- One of two lengthwise members under the floor of a small four-wheeled robot. It takes the weight from the floor to the axles.
- Datum: midway between the axles; z = 0 at the underside of the floor sheet. The rails' middles are at y ±140 mm.
- The floor is welded on top. Axle posts of 50.8 mm square tube are welded below, with their middles at x ±405 and their tops at z = -50.8.
- A steel plate across the front closes both members; its rear face is at x = 643.6.
- Load: 2 kN on each member, at worst midway between the posts, with shocks of three times that.
- Splash from the road. Needed: 200 a year.

Between the posts the rail is a beam on an 810 mm span. With 2 kN in the middle the moment is 2,000 x 0.81 / 4 = 405 N m. Square tube of 50.8 x 3 mm has a section modulus of about 8,330 mm³, which gives 49 MPa, or 146 in a threefold shock. S235 bears that, and I don't count on help from the floor.

The 50.8 mm height fills the space between floor and posts, and the same width lets the posts' walls stand under the rail's walls, so the load goes straight down.

The piece is sawn to 1,123.6 mm and has no holes. In front it butts against the plate. At the rear it runs to x = -480, about 50 mm past the post, which leaves room to weld all round. It weighs 5 kg, and is powder-coated with the finished chassis.

CAD program (FreeCAD, mm):

```python
"""Chassis rail, drawn about its own middle line, which lies at y = 140 or -140 and z = -25.4 from the brief's datum; x is the same."""

import FreeCAD as App
import Part
from FreeCAD import Vector

T63 = 6.35
TUBE_CORNER = 1
BEAM, BEAM_WALL = 50.8, 3  # chassis tube
RAIL_REAR = -480
FRONT_PLATE_X = 650


def rounded_bar(w, h, radius, start, end):
    """Solid bar along x with its four long edges rounded."""
    bar = Part.makeBox(end - start, w, h, Vector(start, -w / 2, -h / 2))
    long_edges = [e for e in bar.Edges if e.BoundBox.XLength > (end - start) / 2]
    return bar.makeFillet(radius, long_edges)


def box_tube(w, h, wall, start, end):
    """A length of rectangular tube along x."""
    outer = rounded_bar(w, h, wall + TUBE_CORNER, start, end)
    inner = rounded_bar(w - 2 * wall, h - 2 * wall, TUBE_CORNER, start, end)
    return outer.cut(inner)


rail = box_tube(BEAM, BEAM, BEAM_WALL, RAIL_REAR, FRONT_PLATE_X - T63)

result = rail
Part.show(result)
```
